A fan module locks into two catches in its bay's roof, and a thumb on a tab frees it. Design the sprung part that does both. Datum: x from the middle, y back from the front face, z from the underside of the module's top sheet (0.76 thick), in mm.
- Catches: 16.4 apart, locking edges at y 5.5. Engagement is 1.4 to 2.5 above the sheet.
- Slots in the sheet: 2.3 wide at x ±7.95, y 4.7 to 13.2.
- 3 mm rivets at x 30.4 and 37.8, y 9.1.
- Room under the sheet: x -16 to 42, back to y 21, and to y 22 behind the teeth.
- A ledge at z -1.15, x ±8, starts at y 19.5.
- The front face has an opening for the spring, 20.6 wide about the middle and open at the top. A fixed post, 5 wide, stands in it up to z -4.1.
- The tab sits in front of the face at z -5.4, with 2 mm pegs at x ±4.5, y -9.6.
- Release: 5 to 15 N at the tab, within 6 mm. Pull on the catches while locked: 150 N.
- 40,000 a year.

Length to bend in is the problem. Behind the teeth there are 9 mm, and a 0.8 strip that short would see 1.5 × 200,000 × 0.8 × 1.6 / 9² = 4,700 MPa. So the arm runs sideways, 4.8 wide, from a riveted foot to the teeth, about 32 mm. Bending alone then gives 375 MPa. With twist and full travel I estimate 880 MPa, still to be tested.

The material is stainless 420, formed soft in a progressive die and then hardened to 48 HRC. The tightest bends have a radius of 1.2, and a round keyhole ends the slit between foot and arm.

The teeth are bent up from the strip and stand 1.6 above the sheet. Their fronts are square to lock. Their backs slope at 21 degrees, so the bay's edge pushes them down on the way in.

The arm's rear edge reaches 0.9 over the ledge, which stops the teeth from tipping under a pull. In front, the strip steps down by 5.4 to a tongue for the tab. A slanted kink near the foot lets the toothed part lie flat against the sheet once fitted. Made to its fitted shape, the spring would not press on the sheet at all, and one degree of error at the kink could drop the farther tooth by 0.6, to 1.0 above the sheet, where the catches need 1.4. So the kink is bent 5 degrees further, and the free teeth stand 1.5 and 2.8 higher than fitted. Riveting the foot presses the toothed part against the sheet. The 880 MPa allows for that preload. The program draws the spring free, as it leaves the die.

The part in CadQuery (millimetres):

```python
"""Latch spring, free, as made. z = 0 is the middle of its riveted foot, 0.4 below the underside of the top sheet."""

from math import tan
import cadquery as cq

WIDTH = 88
HEIGHT = 45
T = 0.76  # sheet, and the inside radius of its bends
PLAY = 0.15  # a side, between sheets that nest
OUTER = WIDTH / 2
INNER = WIDTH / 2 - 2 * T - PLAY
RIVET_HOLE = 3.1
LATCH_RIVETS = [(30.4, 9.1), (37.8, 9.1)]  # x, y
SPRING_T, SPRING_R = 0.8, 1.2  # formed soft, then hardened to 48 HRC
SPRING_Z = HEIGHT - T - SPRING_T / 2
ARM_Y, ARM_END, FOOT_X, FOOT_Y, KEYHOLE_X, KEYHOLE_D = (15.6, 20.4), INNER - T, 26, (4.5, 14), 32, 3
TONGUE_W, TONGUE_Y, TONGUE_DROP, TONGUE_TIP = 16.5, -1.8, 5.4, -14
TOOTH_X, TOOTH_Y, TOOTH_H, TOOTH_LAND = 8.2, (5.5, 12.9), 1.6, 3
PAD_Y = -10.2
PAD_PEGS = [(-4.5, 0.6), (4.5, 0.6)]
PEG_HOLE = 2.2
KINK_X, KINK_W, KINK_H, KINK_SLANT = 22, 6, 0.4, 20  # near the foot, so that the toothed part lies flat against the top sheet and the ledge slides in under it
PRELOAD = 5  # the free arm is kinked so many degrees further, which presses the toothed part against the top sheet


def bent(section, *corners, t=SPRING_T, r=SPRING_R):
    """Section of bent sheet, from the corners of its middle line."""
    corners = [cq.Vector(*c) for c in corners]
    for path in (corners, corners[::-1]):  # up one side of the sheet, back along the other
        steps = [(b - a).normalized() for a, b in zip(path, path[1:])]
        sides = [cq.Vector(-s.y, s.x) * (t / 2) for s in steps]
        start = path[0] + sides[0]
        section = section.moveTo(start.x, start.y) if path is corners else section.lineTo(start.x, start.y)
        for i, corner in enumerate(path[1:-1]):
            into, out = steps[i], steps[i + 1]
            setback = (r + t / 2) * tan(into.getAngle(out) / 2)
            start = corner - into * setback + sides[i]
            end = corner + out * setback + sides[i + 1]
            section = section.lineTo(start.x, start.y).tangentArcPoint((end.x, end.y), relative=False)
        end = path[-1] + sides[-1]
        section = section.lineTo(end.x, end.y)
    return section.close()


def between(u0, u1, v0, v1, half=SPRING_T / 2):
    """A flat block by its four sides, and half its thickness."""
    return (
        cq.Workplane("XY")
        .center((u0 + u1) / 2, (v0 + v1) / 2)
        .rect(abs(u1 - u0), abs(v1 - v0))
        .extrude(half, both=True)
    )


def turned_up(part):
    """The toothed side, from its fitted place to its free one, about the middle of the kink."""
    middle = cq.Vector(KINK_X, sum(ARM_Y) / 2, -KINK_H)
    along = cq.Plane.XY().rotated((0, 0, KINK_SLANT)).yDir
    return part.rotate(middle, middle + along, PRELOAD)


edge, heel, crest = TONGUE_W / 2, TOOTH_X - SPRING_R - SPRING_T / 2, HEIGHT + TOOTH_H - SPRING_Z
relief, keyhole = ARM_Y[0] - TOOTH_Y[1], (KEYHOLE_X, ARM_Y[0] - KEYHOLE_D / 2)

# the kink's section, with its toothed side turned up
raised = cq.Plane.XY((0, -KINK_H, 0)).rotated((0, 0, -PRELOAD))
toothed_side = [raised.toWorldCoords((x, KINK_H)).toTuple() for x in (-OUTER, -KINK_W / 2)]

# the arm runs behind the teeth, and twists
arm = (
    bent(
        cq.Workplane("XZ"),
        *toothed_side, (0, -KINK_H), (KINK_W / 2, 0), (OUTER, 0),
        r=2 * SPRING_R,
    )
    .extrude(OUTER, both=True)
    .rotate((0, 0, 0), (0, 0, 1), KINK_SLANT)
    .translate((KINK_X, sum(ARM_Y) / 2, 0))
    .intersect(between(-edge, ARM_END, *ARM_Y, half=OUTER))
)

# the riveted foot
foot = (
    between(FOOT_X, ARM_END, *FOOT_Y)
    .union(between(keyhole[0], ARM_END, FOOT_Y[1], ARM_Y[0]))
    .cut(cq.Workplane("XY").pushPoints([keyhole]).circle(KEYHOLE_D / 2).extrude(SPRING_T, both=True))
    .cut(cq.Workplane("XY").pushPoints(LATCH_RIVETS).circle(RIVET_HOLE / 2).extrude(SPRING_T, both=True))
)

plate = between(-edge, edge, 0, ARM_Y[0])
for s in (-1, 1):
    plate = plate.cut(between(s * heel, s * edge, *TOOTH_Y, half=SPRING_T)).cut(
        cq.Workplane("XY")
        .pushPoints([(s * edge, TOOTH_Y[0] - relief / 2), (s * edge, TOOTH_Y[1] + relief / 2)])
        .slot2D(2 * (edge - heel) + relief, relief)
        .extrude(SPRING_T, both=True)
    )

tongue = (
    bent(
        cq.Workplane("YZ"),
        (1, 0), (TONGUE_Y, 0), (TONGUE_Y, -TONGUE_DROP), (TONGUE_TIP, -TONGUE_DROP),
    )
    .extrude(edge, both=True)
    .cut(
        cq.Workplane("XY", origin=(0, PAD_Y, -TONGUE_DROP))
        .pushPoints(PAD_PEGS)
        .circle(PEG_HOLE / 2)
        .extrude(SPRING_T, both=True)
    )
)

# teeth: square toward the front, sloped toward the back
teeth = (
    bent(
        cq.Workplane("XZ", origin=(0, TOOTH_Y[0], 0)),
        (-TOOTH_X, crest), (-TOOTH_X, 0), (TOOTH_X, 0), (TOOTH_X, crest),
    )
    .extrude(TOOTH_Y[0] - TOOTH_Y[1])
    .cut(
        cq.Workplane("YZ")
        .polyline([(TOOTH_Y[0] + TOOTH_LAND, crest), (TOOTH_Y[1], crest - TOOTH_H - 0.1), (TOOTH_Y[1], crest)])
        .close()
        .extrude(WIDTH, both=True)
    )
)

result = arm.union(foot).union(turned_up(plate.union(tongue).union(teeth)))
```
